Design a removable guard for the two 100 V output screws on a control transformer. The fitter must see the screws through it and be able to clip it on and off by hand.

Take the steel plate below as zero height and the middle of the screw pair as the centre. Three plastic barriers, at 0 and ±11.75 mm along the row, carry the guard. Their tops are 16.5 mm high. Across the row they are 17.6 mm deep at the top, sloping out to 19.4 mm at 15.3 mm high, then narrowing to 18 mm at 12.7 mm, so there is an edge to hook under. Wires come in below that level. Two steel stops, 27.2 mm apart along the row and 19.5 mm high, keep the guard from sliding.

It sees finger force only, in 40 °C air. We make 2,000 transformers a year with one guard each. Our saw cannot hold pieces this short.

A short channel that hooks under the barriers does the job. Sawing it from a profile is ruled out by its 26.4 mm length, so it is injection moulded. Clear polycarbonate shows the screws and lets the lips spring.

The hooked lips decide how the mould opens. Pulled upward, they would catch on the tool. So the mould parts across the middle of the length, and each half draws off endways. That calls for 0.5° of draft from the middle toward both ends, inside and out. The wall is therefore about 1.2 mm in the middle and 1 mm at the ends.

The draft also opens the inside slightly. The lips reach 0.6 mm under the middle barrier and about 0.5 mm under the end ones, so all three still hold.

The length leaves 0.4 mm to each stop. The top is 17.7 mm high at most, below the stops' 19.5 mm, so the guard cannot slide over them.

The model, in build123d:

```python
"""Secondary cover. Too short to saw from the profile: moulded, with draft toward both ends"""

from math import radians, tan
from build123d import *

DRAFT = 0.5
OUT_POLES = 2
PITCH = 11
RIB_T = 2
END_RIB_T = 3.5
RIB_H = 16.5
BEAD_Y = 9.7
COVER_T, COVER_R, COVER_PLAY, LIP_ANGLE, LIP_L = 1, 1, 0.1, 105, 2.6
COVER_FLAT, COVER_SHORT = BEAD_Y + COVER_PLAY - COVER_R, 0.3


def block_length(poles):
    return poles * PITCH - RIB_T + 2 * END_RIB_T


def cover_section(inside, outside):
    """A channel whose lips reach 0.6 in under the beads; its faces are measured from the barriers' tops."""
    with BuildSketch(Plane.YZ) as section:
        with BuildLine():
            tips = []
            for out in (inside, outside):
                top = Line((0, RIB_H + out), (COVER_FLAT, RIB_H + out))
                bend = JernArc(top @ 1, (1, 0), COVER_R + out, -LIP_ANGLE)
                tips.append(Line(bend @ 1, bend @ 1 + (bend % 1) * LIP_L) @ 1)
            SagittaArc(*tips, (inside - outside) / 2)
            Line((0, RIB_H + inside), (0, RIB_H + outside))
        make_face()
        mirror(about=Plane.YZ)
    return section.sketch


x = block_length(OUT_POLES) / 2 - COVER_SHORT
lean = x * tan(radians(DRAFT))
middle, end = cover_section(0, COVER_T + 2 * lean), cover_section(lean, COVER_T + lean)
with BuildPart() as cover:
    loft([Pos(X=-x) * end, middle, Pos(X=x) * end], ruled=True)

result = cover.part
```
